Inside a drone's wing, a 29.95 mm joiner tube must find its way blind from one rib to the next, 189 mm apart, when the wing is slid on. A single M5 button-head screw then locks the wing: it enters from below, 167 mm from the inner rib, and threads into the tube. It resists about 150 N along the span, a 2.5 kg wing at 6 g. The skins' inner faces lie 41 mm apart at the inner rib and 40 mm at the outer, centred on the tube; they are thin sheet that buckles unless held along this line. The screw's head may reach 22 mm below the tube's axis. The yearly need is 100.

Three jobs share one place: guiding the tube, seating the screw and holding the skins apart. One sintered PA12 piece does all three, with no tool to pay for.

The guide is 34 mm outside with a 30.4 mm bore. The ribs carry the joiner, so the sleeve keeps about 0.45 mm of play and never fights their alignment.

A 3 mm web stands above and below the tube and follows the skins over the 189 mm, broken only at the screw, below for its head and above by its hole, and is bonded to them. This splits the wide panel between the ribs.

At the screw, a 14 mm boss has its seat 18.5 mm below the axis. That leaves 3.3 mm of nylon under the head, and the 2.75 mm head ends 21.3 mm down, inside the limit. The 5.5 mm hole clears the screw, so its thread bites only in the joiner.

The model, in FreeCAD:

```python
"""Joiner sleeve. Leads the joiner from rib to rib, seats the screw that locks the wing on, and has a web up to each skin.

The sleeve lies along Y, which is counted from the aircraft's middle: the inner rib's face is at 141, the screw at 308. Z is up from the tube's axis.
"""

import math
import FreeCAD as App
import Part
from FreeCAD import Vector

BOND = 0.15
JOINER_X = 1238
WING_ROWS = ((135, 1456, 1032, 51), (925, 1068, 888, 22))
EDGE, SKIN = 1.4, 1.8  # trailing edge; wing skin
RIBS = [(135, 6, 1180), (330, 6, 1136), (586, 4, 1060)]  # span, thickness, station of the cable hole
SPAR_T = 3
JOINER_D = 30
LOCK_Y = 308
LOCK_SEAT = 18.5


def rod(diameter, start, end):
    way = Vector(*end) - Vector(*start)
    return Part.makeCylinder(diameter / 2, way.Length, Vector(*start), way)


def foil(share, thickness):
    """Half the thickness of the symmetric NACA four-digit section at that share of the chord."""
    return 5 * thickness * (0.2969 * share ** 0.5 - 0.126 * share - 0.3516 * share ** 2 + 0.2843 * share ** 3 - 0.1036 * share ** 4) + EDGE / 2 * share


def wing_row(y):
    root, tip = WING_ROWS
    return [a + (b - a) * (y - root[0]) / (tip[0] - root[0]) for a, b in zip(root, tip)]


def wing_point(share, y, inset=0):
    """A point of the wing's upper face, that far inside it."""
    def at(u, span):
        _, lead, trail, thickness = wing_row(span)
        return Vector(lead + (trail - lead) * u, span, foil(u, thickness))
    n = (at(share + 1e-6, y) - at(share, y)).cross(at(share, y) - at(share, y + 1))
    n.normalize()
    p = at(share, y) - Vector(n.x, 0, n.z) * (inset / (n.x ** 2 + n.z ** 2))
    return p if share else Vector(p.x, y, 0)


def headroom(x, y):
    """Half the height inside the wing's skins."""
    low, high = 0.0, 1.0
    for _ in range(24):
        low, high = ((low + high) / 2, high) if wing_point((low + high) / 2, y, SKIN + BOND).x > x else (low, (low + high) / 2)
    return wing_point(low, y, SKIN + BOND).z


INNER_BAY = (sum(RIBS[0][:2]), RIBS[1][0])


def inner_web(x, angle, gap):
    """The outline of a web across the inner bay, from station x at the root rib, that far short of both ribs."""
    top = []
    for k in range(7):
        out = gap + (INNER_BAY[1] - INNER_BAY[0] - 2 * gap) * k / 6
        top.append((out / math.cos(angle), min(headroom(x - out * math.tan(angle) + s * SPAR_T / 2, INNER_BAY[0] + out) for s in (1, -1))))
    return top + [(s, -h) for s, h in top[::-1]]


first, last = INNER_BAY

# the seams of the tube and the screw's boss are turned into the web, where they split no face
tube = rod(JOINER_D + 4, (0, first, 0), (0, last, 0))
tube.rotate(Vector(0, 0, 0), Vector(0, 1, 0), 90)
boss = rod(14, (0, LOCK_Y, 0), (0, LOCK_Y, -LOCK_SEAT))
boss.rotate(Vector(0, LOCK_Y, 0), Vector(0, 0, 1), 90)

outline = [Vector(-SPAR_T / 2, first + s, h) for s, h in inner_web(JOINER_X, 0, 0)]
web = Part.Face(Part.makePolygon(outline + outline[:1])).extrude(Vector(SPAR_T, 0, 0))

sleeve = tube.fuse(web).fuse(boss)
for hole in (rod(JOINER_D + 0.4, (0, first, 0), (0, last, 0)),
             rod(5.5, (0, LOCK_Y, JOINER_D), (0, LOCK_Y, -JOINER_D)),
             rod(14, (0, LOCK_Y, -LOCK_SEAT), (0, LOCK_Y, -JOINER_D))):
    sleeve = sleeve.cut(hole)

result = sleeve.removeSplitter()
Part.show(result)
```
